- Outer skin of a robot welding torch neck. It shields the insulation from spatter and knocks, and must stay electrically dead.
- Datum: the crossing of the two leg axes. The neck bends 45° at 100 mm centre-line radius.
- It covers a 16 mm copper tube in glass braid, 17.6 mm across. It is pushed over the braid from the front, rear end first, while everything is straight. On the finished neck it must not shift.
- An insulating collar presses on each end. The collars' press bores are 19.9 mm, and their inner steps lie 155.5 mm along the rear leg and 87.5 mm along the front leg.
- The copper tube carries the crash load alone if need be.
- The front end reaches about 200 °C.
- Yearly need: 2,000.

Spatter, heat and handling call for stainless steel, and 304 bends well. Precision tube of 20 × 1 mm gives the collars 0.1 mm of press. Its 18 mm bore leaves 0.4 mm of play on the braid, enough to slide on straight. Bending on the copper tube then flattens the jacket slightly and grips the layers, so no fastener is needed. The outer fibre stretches by 10 / 100 = 10%.

The ends stop at the collars' steps, 155.5 and 87.5 mm from the crossing. Both outer edges have a 0.3 mm chamfer, so that they enter the collars without shaving them. The rear bore is also chamfered by 0.3 mm, because this end leads over the braid and a sharp edge would cut its glass. The front bore needs no lead-in.

The part in CadQuery (millimetres):

```python
"""Jacket."""

import math
import cadquery as cq

BEND_ANGLE = 45
BEND_R = 100
REAR_LEG = 160
FRONT_LEG = 92
EDGE = 0.3
JACKET_D = 20
JACKET_WALL = 1  # precision tube, its bore within 0.08
JACKET_BORE = JACKET_D - 2 * JACKET_WALL
JACKET_SETBACK = 4.5  # from a collar's outer face to the jacket's end
JACKET_ENDS = (REAR_LEG - JACKET_SETBACK, FRONT_LEG - JACKET_SETBACK)


def forward(distance):
    """The point in XZ at a distance along the front leg from where the legs cross."""
    angle = math.radians(BEND_ANGLE)
    return -distance * math.cos(angle), -distance * math.sin(angle)


def bent_tube(d, bore, ends):
    """A tube along the neck's centre line; its origin is where the legs cross."""
    tangent = BEND_R * math.tan(math.radians(BEND_ANGLE / 2))
    centre_line = (
        cq.Workplane("XZ")
        .moveTo(ends[0], 0)
        .lineTo(tangent, 0)
        .tangentArcPoint(forward(tangent), relative=False)
        .lineTo(*forward(ends[1]))
    )
    return (
        cq.Workplane("YZ", origin=(ends[0], 0, 0))
        .circle(d / 2)
        .circle(bore / 2)
        .sweep(centre_line)
    )


jacket = bent_tube(JACKET_D, JACKET_BORE, JACKET_ENDS)
jacket = jacket.faces("<X").edges(cq.selectors.LengthNthSelector(-1)).chamfer(EDGE)
jacket = jacket.faces(">X").edges().chamfer(EDGE)  # inside, a lead-in for the insulating tube

result = jacket
```
